Design the part that carries a robot's squeegee and lets it trail through turns.

Datum is the swing pin, with distances to the rear and to each side. The pin has an 11.8 mm spigot, and the part swings 15° each way. Two 12 mm stop pins stand 45 mm aside and 31.7 mm back; at full swing one of them meets the beam that holds the swing pin, whose rear face is 13 mm behind the pin. Two height-setting casters, each with an 8 mm stem screwed through a 44 mm disc that lies on this part, stand 190 mm aside and 110 mm back. When they are screwed up, their 28 mm heads rise into this part. Centring springs hook on M6 pins 140 mm aside and 95 mm back. The squeegee lies underneath on two M6 knobs, 130 mm aside and 199 mm back, and must break away rearward if it is struck.

A fixed chassis caster 130 mm behind the pin sweeps a 60 mm radius through this part's level. Above the squeegee there are 8.5 mm of height. The swinging parts weigh about 6 kg and hang from the pin when raised. It lives in detergent and dirty water. 300 a year.

The chassis caster stands right in the way, so the plate becomes a fork. The gap between its tines is about 208 mm wide and starts 61 mm behind the pin. That leaves 9 mm ahead of the caster when straight, and between 4 and 5 mm at full swing.

It is laser-cut from 6 mm stainless 304, which needs no coating in dirty water and fits the 8.5 mm of height. Raised, 6 kg at about 140 mm make 8 N m. Across the swing pin's hole some 86 mm of plate remain, so the stress is about 16 MPa.

The knobs sit in 7 mm slots that are open to the rear. A blow pulls the squeegee out of them instead of bending the arm.

Holes of 12 and 12.2 mm place the swing pin and the stop pins for welding. The caster stems pass through 30 mm holes under their discs, and the spring pins screw into tapped M6 holes.

CAD program (build123d, mm):

```python
"""Carrier. Trails from the swing pin and forks round the rear caster; the knobs sit in open slots, so that a struck squeegee breaks away.
The origin lies on the floor under the middle of the robot's drive axle, and +y points to the rear; the swing pin stands at y = 135, and the plate's underside is at z = 43."""

import math
from build123d import *

ON_BASE = (Align.CENTER, Align.CENTER, Align.MIN)
CUT = Mode.SUBTRACT


def sin(degrees):
    return math.sin(math.radians(degrees))


def cos(degrees):
    return math.cos(math.radians(degrees))


def grid(place, xs, ys, z=0):
    return [place * Pos(x, y, z) for x in xs for y in ys]


def both(value):
    return -value, value


HERE = Location()
REAR_CASTER_Y = 265
BUSH_FLANGE = 1.5
SWING_Y = 135
SWING = 15
CARRIER_Z = 43
CARRIER_THICK = 6
TRAIL_BRIDGE = (44, 6)
CARRIER_TOP = CARRIER_Z + CARRIER_THICK
SWING_BEAM = (120, 50, 25)
THRUST_WASHER = (16.2, 26, 1.5)
BEAM_REAR = 95
SWING_FRONT = BEAM_REAR + BUSH_FLANGE + THRUST_WASHER[2]
STAR_XY = (130, 334)
TRAIL_XY = (190, 245)
STOP_X = 45
STOP_D = 12
STOP_Y = SWING_Y + (SWING_FRONT + SWING_BEAM[1] - SWING_Y + STOP_D / 2 + STOP_X * sin(SWING)) / cos(SWING)  # a pin meets the beam at full swing
CARRIER_ANCHOR = (140, 230)


def belt(corners, grow=0.0):
    """The face inside a belt laid anticlockwise round corners (x, y, radius); a negative radius is a hollow, none a sharp corner."""
    rounds = [(Vector(c[0], c[1]), c[2] + grow if len(c) > 2 else 0) for c in corners]
    runs = []
    for (a, ra), (b, rb) in zip(rounds, rounds[1:] + rounds[:1]):
        out = (b - a).normalized().rotate(Axis.Z, -math.degrees(math.acos((ra - rb) / (b - a).length)))
        runs.append((a + out * ra, b + out * rb))
    edges = []
    for (start, end), (following, _) in zip(runs, runs[1:] + runs[:1]):
        edges.append(Edge.make_line(start, end))
        if (following - end).length > 1e-6:
            edges.append(Edge.make_tangent_arc(end, end - start, following))
    return Face(Wire(edges))


def rod(d, z0, z1, places=(HERE,), mode=Mode.ADD):
    """A cylinder along the z of each place."""
    with Locations(*(place * Pos(0, 0, min(z0, z1)) for place in places)):
        Cylinder(d / 2, abs(z1 - z0), align=ON_BASE, mode=mode)


def holes(places, d, depth, above=0.5):
    """Holes that run down the -z of each place, as a screw does."""
    rod(d, -depth, above, places, CUT)


def plate(face, plane, thick, mode=Mode.ADD):
    extrude(plane * face, thick, dir=plane.z_dir, mode=mode)


def rounded(width, height, radius, at=(0, 0)):
    """A rectangle with round corners; a slot if the radius is half of its height."""
    x, y = width / 2 - radius, height / 2 - radius
    corners = dict.fromkeys([(x, -y), (x, y), (-x, y), (-x, -y)])
    return belt([(at[0] + u, at[1] + v, radius) for u, v in corners])


CARRIER_ANCHORS = grid(HERE, both(CARRIER_ANCHOR[0]), CARRIER_ANCHOR[1:], CARRIER_TOP)
STARS, STOPS = grid(HERE, both(STAR_XY[0]), STAR_XY[1:], CARRIER_TOP), grid(HERE, both(STOP_X), (STOP_Y,), CARRIER_TOP)
TRAILS = grid(HERE, both(TRAIL_XY[0]), TRAIL_XY[1:], CARRIER_Z)

right = [(*TRAIL_XY, TRAIL_BRIDGE[0] / 2 + 5), (STAR_XY[0], STAR_XY[1] - 6, 24), (50, REAR_CASTER_Y - 15, -54)]
with BuildPart() as carrier:
    level = Plane.XY.offset(CARRIER_Z)
    plate(belt([(0, SWING_Y, 24), *right, *[(-x, y, r) for x, y, r in reversed(right)]]), level, CARRIER_THICK)
    for star in STARS:
        plate(star * Pos(0, 25, -CARRIER_TOP) * Rot(0, 0, 90) * rounded(57, 7, 3.5), level, CARRIER_THICK, CUT)
    holes([Pos(0, SWING_Y, CARRIER_TOP)], 12, CARRIER_THICK)
    holes(STOPS, STOP_D + 0.2, CARRIER_THICK)
    holes([trail * Pos(0, 0, CARRIER_THICK) for trail in TRAILS], 30, CARRIER_THICK)
    holes(CARRIER_ANCHORS, 6, CARRIER_THICK)

result = carrier.part
```
